A drone's battery drops through a well between two deck plates. Power harnesses and hoses run past the well on both sides, and the pack must not catch or chafe them. Design the wall that parts them.

Measured from the well's centre, midway between the plates:
- The plates' inner faces are 46 mm apart. The lower plate is 3 mm thick, the upper 2.5 mm.
- Each plate has two round-ended slots for the wall, 26.8 × 3.2 mm overall, centred 45 mm fore and aft and 68 mm to the side.
- The pack's side is 61 mm from the centre, and flat for 170 mm between its rounded corners. Its latches stand out 1.1 mm more, just under the upper plate.
- The nearest harness begins at 73 mm. Harnesses and hoses run within 10 mm of mid-height.
- Nothing may stand proud of the plates' outer faces.
- The pack weighs 5.9 kg and may knock the wall as it goes in.
- The harnesses carry 44 V, and rain can run down the well.

Two walls a drone make 400 a year.

A flat sheet with tabs needs no fasteners: closing the upper plate traps it. I mill it from 3 mm phenolic laminate, which insulates if a harness chafes and doesn't corrode in the wet well.

The wall is 170 mm long and 46 mm high, so its shoulders fill the gap between the plates. Two 24 mm tabs on each long edge enter the slots. They stand out 2 mm, and so end below the outer face of even the 2.5 mm plate. Round reliefs of 3.2 mm beside each tab let the shoulders seat, since a cutter leaves no sharp inner corner.

In its slots the wall runs from 66.5 to 69.5 mm off centre. That leaves 5.5 mm to the pack's side, 4.4 mm to its latches and 3.5 mm to the nearest harness.

The face has no windows. Three of 42 × 22 mm would take out about a third of it, but they would lie just where the harnesses and hoses run, and open 126 of the wall's 170 mm there: a slack harness could bow through one, and the pack would then chafe it. They would save only about 10 g a wall.

The part in build123d (millimetres):

```python
"""Well wall, drawn lying flat: x runs fore and aft, y points up in the drone, and z is the thickness.

The origin is at the middle of one face, midway between the plates.
"""

from build123d import *

PLATE, UPPER_PLATE, DECK_GAP = 3, 2.5, 46
WELL_LENGTH = 170
WELL_TABS = 45
WELL_TAB = 24


def corners(x, y):
    return [(x, y), (-x, y), (-x, -y), (x, -y)]


with BuildPart() as wall:
    with BuildSketch():
        Rectangle(WELL_LENGTH, DECK_GAP)
        with Locations((-WELL_TABS, 0), (WELL_TABS, 0)):
            Rectangle(WELL_TAB, DECK_GAP + 2 * UPPER_PLATE - 1)
        with Locations(*[(x + side * (WELL_TAB / 2 + 1.6), y) for x, y in corners(WELL_TABS, DECK_GAP / 2) for side in (1, -1)]):
            Circle(1.6, mode=Mode.SUBTRACT)
    extrude(amount=PLATE)

result = wall.part
```
